Inside each guide roller of a greenhouse vehicle, two 6004 bearings (20 × 42 × 12, inner ring 27 mm outside) sit on a fixed 20 mm axle, and this piece keeps their inner rings 76 mm apart. The roller's bore between the bearings is 26 mm and turns around it, its two bearing seats are 75.8 mm apart, and an M6 screw at the axle's end clamps the whole row with up to 9 kN. The place is damp, and 120 pieces are used in a year.

The spacer has to take the clamp force so that the balls do not. At 76 mm it is 0.2 longer than the distance between the roller's seats, so the screw tightens the inner rings against it and leaves the outer rings free.

Outside it measures 25 mm. That leaves 0.5 all round to the turning bore, which also keeps the spacer roughly centred while the axle is pushed through. The 20.5 bore slides over the axle easily.

The ring has 161 mm² of section, so 9 kN gives 56 MPa, well within aluminium 6061-T6. It is cut from tube, faced to length and tumbled; aluminium does not rust in the damp.

The model, in CadQuery:

```python
"""Roller spacer."""

import cadquery as cq

B6004 = (20, 42, 12, 27)
ROLLER_L = 106
ROLLER_RECESS = 3
SPACER_D, SPACER_BORE = 25, 20.5
ROLLER_SPACER_L = ROLLER_L - 2 * ROLLER_RECESS - 2 * B6004[2]

result = (
    cq.Workplane("XY")
    .circle(SPACER_D / 2)
    .circle(SPACER_BORE / 2)
    .extrude(ROLLER_SPACER_L)
)
```
